- Four of these hold a patrol robot's neck plate above its deck; 400 are needed a year.
- Datum: the deck's top face. The plate's underside lies 350 mm above it.
- Deck: 3 mm sheet, with one 6.6 mm hole on the post's axis. Plate: 6.35 mm, with the same hole.
- At 142 mm height an M5 screw crosses the post sideways. It holds a shelf's flange on one side and a cover's stay on the other; the two faces are 20 mm apart.
- Load on all four: 25 kg, braked at up to 8 m/s².
- Dry, inside the covers. Hoses and cables are to be tied along it.

Braking puts 25 x 8 / 4 = 50 N sideways on each post. A stock 20 x 20 mm slotted profile in 6063 has a section modulus of about 770 mm³. Even if only one end held it, 50 N x 350 mm gives 23 MPa, so nothing heavier is needed.

The profile's width is the 20 mm between shelf flange and stay. Its core hole is already the tapping size for M6. That leaves sawing to 350 mm, a thread 18 mm deep in each end, and one 5.5 mm cross hole at 142 mm, drilled in a jig. The ends must be sawn square, because they set the plate level.

Cable ties go round the whole post, so they need no holes. Inside the covers the metal can stay bare.

The model, in build123d:

```python
"""Post."""

from build123d import *

CLEARANCE = {3: 3.4, 4: 4.5, 5: 5.5, 6: 6.6, 8: 9}  # ISO 273, medium
SHEET_T = 3.04
TUB_TOP = 315
DECK_TOP = TUB_TOP + SHEET_T
FLANGE_SCREW = 22
POST_SIDE = 20
POST_THREAD = 18
SHELF_TOP = 482
STAY_Z = SHELF_TOP - FLANGE_SCREW
NECK_DECK_Z = 668
POST_L = NECK_DECK_Z - DECK_TOP


def disc(d, z0, z1, at=((0, 0),), mode=Mode.ADD, plane=Plane.XY):
    with BuildSketch(plane.offset(min(z0, z1))) as outline:
        with Locations(*at):
            Circle(d / 2)
    extrude(outline.sketch, amount=abs(z1 - z0), dir=plane.z_dir, mode=mode)


def bore(d, z0, z1, at=((0, 0),), plane=Plane.XY):
    disc(d, z0, z1, at, Mode.SUBTRACT, plane)


def post_section():
    with BuildSketch() as section:
        RectangleRounded(POST_SIDE, POST_SIDE, 1.5)
        with PolarLocations(0, 4):
            Polygon((4.5, -2.6), (7, -5.5), (8.2, -5.5), (8.2, -3.1), (10, -3.1), (10, 3.1), (8.2, 3.1), (8.2, 5.5), (7, 5.5), (4.5, 2.6), align=None, mode=Mode.SUBTRACT)
        Circle(2.5, mode=Mode.SUBTRACT)
    return section.sketch


with BuildPart() as post:
    extrude(post_section(), POST_L)
    bore(6, 0, POST_THREAD)
    bore(6, POST_L - POST_THREAD, POST_L)
    bore(CLEARANCE[5], -POST_SIDE, POST_SIDE, [(0, STAY_Z - DECK_TOP)], Plane.XZ)

result = post.part
```
